This pinion starts the gear train that turns a large robot arm: it takes 58 N m at peak and up to 3,500 rpm from a jaw coupling, and drives a 36-tooth idler of module 2.5 and 20° pressure angle, 67.5 mm away and 30 mm wide. Measured up from the lower face of the idler's teeth, a 20 × 47 × 14 ball bearing sits at −30 to −16 mm, a 30 × 55 × 13 one at 42 to 55, and the coupling hub, with a 24 mm bore and an 8 mm keyway, at 64 to 96. The hub must go on by hand once the bearings are in place; the gears run in grease, and 300 are needed a year.

The centre distance fixes 18 teeth, just enough to hob without undercut. Tooth force is 58 / 0.0225 = 2.6 kN, so I put the teeth between the two bearings and make gear and shaft one piece; a separate gear on a 30 mm shaft would leave little steel under a 38.75 mm root circle.

It is turned from heat-treated 42CrMo4 and hobbed. Only the teeth are then induction hardened, which hardly moves them, and superfinished. The three seats are ground in one holding so that the teeth run true to both bearings.

A 28 mm step below the teeth and a 36 mm one above them are the bearings' shoulders. The coupling seat is 0.03 mm under 24 mm, so the hub slides on without pressing through the bearings. The shaft stops 0.5 mm short of the hub's end, and an M8 thread takes an end screw that clamps the hub to its shoulder. The key sees 4.8 kN over 3 × 14 mm, or 115 MPa.

The model, in CadQuery:

```python
"""Axis 1 pinion."""

import math
import cadquery as cq

LEAD = 1            # lead-in chamfer of seats and spigots
BALL_FIT = 0.012    # a bearing's ring that turns against its load is this tight, and the other ring this loose
JOURNAL = {"6204": 20 + BALL_FIT, "6006": 30 + BALL_FIT}
HUB_PLAY = 0.03   # off the seat of a keyed hub that goes on inside the robot: it slides on by hand, so that no bearing takes a press's force
MOTOR_SHAFT_LENGTH = 79
MODULE, BACKLASH = 2.5, 0.1   # backlash: off each tooth
COUPLING_JAW = 20
COUPLING_HUB = 32
COUPLING_BORE = 24
BIG_KEY = (8, 7, 22, 4)   # width, height, length, depth in the shaft
TEETH = 18
TURN_GEAR_Z = 352
TURN_GEAR_FACE = 30
TURN_MOTOR_Z = 547
PINION_BEARING_Z = 394
JAWS_END = MOTOR_SHAFT_LENGTH + COUPLING_JAW
PINION_SHOULDER = TURN_MOTOR_Z - JAWS_END - COUPLING_HUB - TURN_GEAR_Z
PINION_TOP = PINION_SHOULDER + COUPLING_HUB - 0.5   # an end screw clamps the coupling's hub against the shoulder
THREAD, THREAD_DEPTH = 8, 20
TAP_DRILL, TAP_DRILL_DEPTH = 6.8, 22.5
PINION_KEY = PINION_SHOULDER + COUPLING_HUB / 2

lower = JOURNAL["6204"] / 2
upper = JOURNAL["6006"] / 2
hub = (COUPLING_BORE - HUB_PLAY) / 2
# half section (radius, z) of the shaft
TURN_PINION = [
    (0, -30), (lower - LEAD, -30), (lower, -30 + LEAD), (lower, -16),
    (14, -16), (14, 0), (18, 0), (18, PINION_BEARING_Z - TURN_GEAR_Z),
    (upper, PINION_BEARING_Z - TURN_GEAR_Z), (upper, PINION_SHOULDER - 0.5), (upper - 0.5, PINION_SHOULDER),
    (hub, PINION_SHOULDER), (hub, PINION_TOP - LEAD), (hub - LEAD, PINION_TOP), (0, PINION_TOP),
]


def polar(r, angle):
    return r * math.cos(math.radians(angle)), r * math.sin(math.radians(angle))


def half_tooth(teeth, module, backlash, r):
    """Half the angle that a 20 degree involute tooth covers at a radius."""
    pitch = module * teeth / 2
    angle = math.acos(min(pitch * math.cos(math.radians(20)) / r, 1))
    return math.degrees((math.pi * module - 2 * backlash) / (4 * pitch) + math.tan(math.radians(20)) - math.radians(20) - math.tan(angle) + angle)


def spur_gear(teeth, face, module=MODULE, backlash=BACKLASH):
    """The toothed disc of a spur gear; a tooth stands on +X."""
    pitch = module * teeth / 2
    base, root, tip = pitch * math.cos(math.radians(20)), pitch - 1.25 * module, pitch + module
    low = root + 0.1 * module   # below the base circle, the flanks are radial
    middle = (base + tip) / 2
    foot, waist, crest = (half_tooth(teeth, module, backlash, r) for r in (base, middle, tip))
    step = 360 / teeth

    outline = cq.Workplane("XY").moveTo(*polar(low, -foot))
    for k in range(teeth):
        a = k * step
        outline = (
            outline.lineTo(*polar(base, a - foot))
            .threePointArc(polar(middle, a - waist), polar(tip, a - crest))
            .lineTo(*polar(tip, a + crest))
            .threePointArc(polar(middle, a + waist), polar(base, a + foot))
            .lineTo(*polar(low, a + foot))
            .threePointArc(polar(root, a + step / 2), polar(low, a + step - foot))
        )
    return outline.close().extrude(face)


shaft = cq.Workplane("XZ").polyline(TURN_PINION).close().revolve(360, (0, 0, 0), (0, 1, 0))

# The pocket for a parallel key
key_width, _, key_length, key_depth = BIG_KEY
keyseat = (
    cq.Workplane("YZ", origin=(COUPLING_BORE / 2 - key_depth, 0, PINION_KEY))
    .slot2D(key_length, key_width, 90)
    .extrude(COUPLING_BORE / 2)
)

result = (
    shaft.union(spur_gear(TEETH, TURN_GEAR_FACE))
    .faces(">Z").workplane(origin=(0, 0, PINION_TOP))
    .cboreHole(TAP_DRILL, THREAD, THREAD_DEPTH, TAP_DRILL_DEPTH)
    .cut(keyseat)
)
```
